- An air drive is screwed onto a valve's bonnet by a threaded socket, whose height sets the stroke. This part keeps the socket from creeping round once it is set.
- Bonnet thread: M16 x 1 in 316 stainless steel, running through the whole space described here.
- Below: the top of the bonnet nut, z = 0, 32 mm across.
- Above: the flat underside of the socket, z = 9, about 28 mm across with a 16 mm threaded bore.
- The socket pulls upwards with 1.25 kN while the valve is shut, and almost nothing while it is open. Expect 10,000 such changes.
- It is set with an open spanner from the side and slackened again for service.
- Glovebox air, bakes at 120 °C, no contact with the process gas.
- Yearly need: 300.

The socket's load comes and goes with every stroke, which can work a thread loose. A nut jammed against its underside keeps the flanks pressed together.

There are 9 mm between bonnet nut and socket. The locknut is 8.5 mm high, which gives it about eight turns of M16 x 1. The remaining 0.5 mm lets it back off by half a turn, enough to free the socket without disturbing the bonnet nut.

It is 22 mm across flats, a stock size of hexagon bar, and keeps 3 mm of metal outside the thread at the flats. Bar of that shape needs no milling: it is sawn, turned and threaded. The corners are chamfered at both ends, down to an 18 mm face at the top and 20.5 mm at the foot. Small chamfers lead into the thread from either side.

304 is enough here, as the nut never meets the gas. Dry, though, it can gall on the bonnet's 316 and seize, so its thread and top face must be greased before it is fitted, with a grease that stands the 120 °C bakes.

The model, in OpenSCAD:

```openscad
// Locknut. Here z = 0 is its foot, which sits 0.5 mm above the bonnet nut once the top is jammed against the socket.

$fn = 96;

BONNET_D = 16;
LOCK_AF = 22;
LOCK_H = 8.5;
LOCK_TOP_D = 18;
LOCK_FOOT_D = 20.5;
LOCK_CONE = 60;
BORE_CHAMFER = 0.2;

eps = 0.01;

// The turned blank that chamfers the corners of a hexagon at both ends.
module hexagon_blank(af, length, foot_d, top_d, angle) {
    corners = af / cos(30) + 0.2;
    run = 0.5 / tan(angle);
    rotate_extrude()
        polygon([
            [0, 0],
            [foot_d / 2, 0],
            [corners / 2, (corners - foot_d) * run],
            [corners / 2, length - (corners - top_d) * run],
            [top_d / 2, length],
            [0, length]
        ]);
}

// A through bore with both of its mouths chamfered.
module bore(d, length, chamfer) {
    r = d / 2;
    rotate_extrude()
        polygon([
            [0, -eps],
            [r + chamfer, -eps],
            [r + chamfer, 0],
            [r, chamfer],
            [r, length - chamfer],
            [r + chamfer, length],
            [r + chamfer, length + eps],
            [0, length + eps]
        ]);
}

module nut() {
    difference() {
        intersection() {
            hexagon_blank(LOCK_AF, LOCK_H, LOCK_FOOT_D, LOCK_TOP_D, LOCK_CONE);
            translate([0, 0, -eps])
                cylinder(h = LOCK_H + 2 * eps, r = LOCK_AF / 2 / cos(30), $fn = 6);
        }
        bore(BONNET_D, LOCK_H, BORE_CHAMFER);
    }
}

nut();
```
